Where a 2 mm deck meets the front of a robot's upright mast, its edge needs a ledge that ties the two together. The mast is a 6061 aluminium box with a flat front face 80 mm wide; the deck's underside lies level, square to that face, and has two 5.5 mm holes 15 mm ahead of it, 25 mm to either side of the mast's middle. The ledge takes up to 100 N, up or down, when the robot is jolted, and one is made a year.

A ledge square to a flat face is a piece of angle, so I saw 70 mm from 25 x 25 x 3 stock and drill it. In 6061 it can be welded to the mast. The length leaves 5 mm of the mast's face free at each end for the weld.

One leg hangs down the mast and the other carries the deck. Two 5.5 mm holes, 15 mm from the heel and 50 mm apart, match the deck's and take M5 bolts.

With 100 N at the holes, the lever to the upright leg is 12 mm. That makes 1.2 N m on a section of 70 x 3² / 6 = 105 mm³, or 11 MPa, so the stock's 3 mm is ample.

The model, in build123d:

```python
"""Cleat, drawn upside down. From the middle of the heel, x runs across the mast's face, y forward from it and z down from the deck's underside."""

from build123d import *

CLEAR = {3: 3.4, 4: 4.5, 5: 5.5, 6: 6.6, 8: 9}
ANGLE, WALL, GAUGE = 25, 3, 15
MAST_X = -294
MAST_DEPTH = 50
MAST_W = 80
CLEAT_BOLTS = [(MAST_X + MAST_DEPTH / 2 + GAUGE, y) for y in (-25, 25)]


def discs(spots, d):
    with BuildSketch() as sketch:
        with Locations(*spots):
            Circle(d / 2)
    return sketch.sketch


def outline(*corners):
    turn = sum(a[0] * b[1] - b[0] * a[1] for a, b in zip(corners, corners[1:] + corners[:1]))
    with BuildSketch() as sketch:
        Polygon(*(corners if turn > 0 else corners[::-1]), align=None)
    return sketch.sketch


def angle_section(leg):
    return outline((0, 0), (leg, 0), (leg, WALL), (WALL, WALL), (WALL, leg), (0, leg))


def grow(sketch, start, end, plane=Plane.XY):
    extrude(plane.offset(start) * sketch, end - start, dir=plane.z_dir)


def cut(sketch, start, end, plane=Plane.XY):
    extrude(plane.offset(start) * sketch, end - start, dir=plane.z_dir, mode=Mode.SUBTRACT)


def drill(d, start, end, spots=((0, 0),), plane=Plane.XY):
    cut(discs(spots, d), start, end, plane)


with BuildPart() as cleat:
    grow(angle_section(ANGLE), 5 - MAST_W / 2, MAST_W / 2 - 5, Plane.YZ)
    drill(CLEAR[5], 0, WALL, [(y, GAUGE) for _, y in CLEAT_BOLTS])

result = cleat.part
```
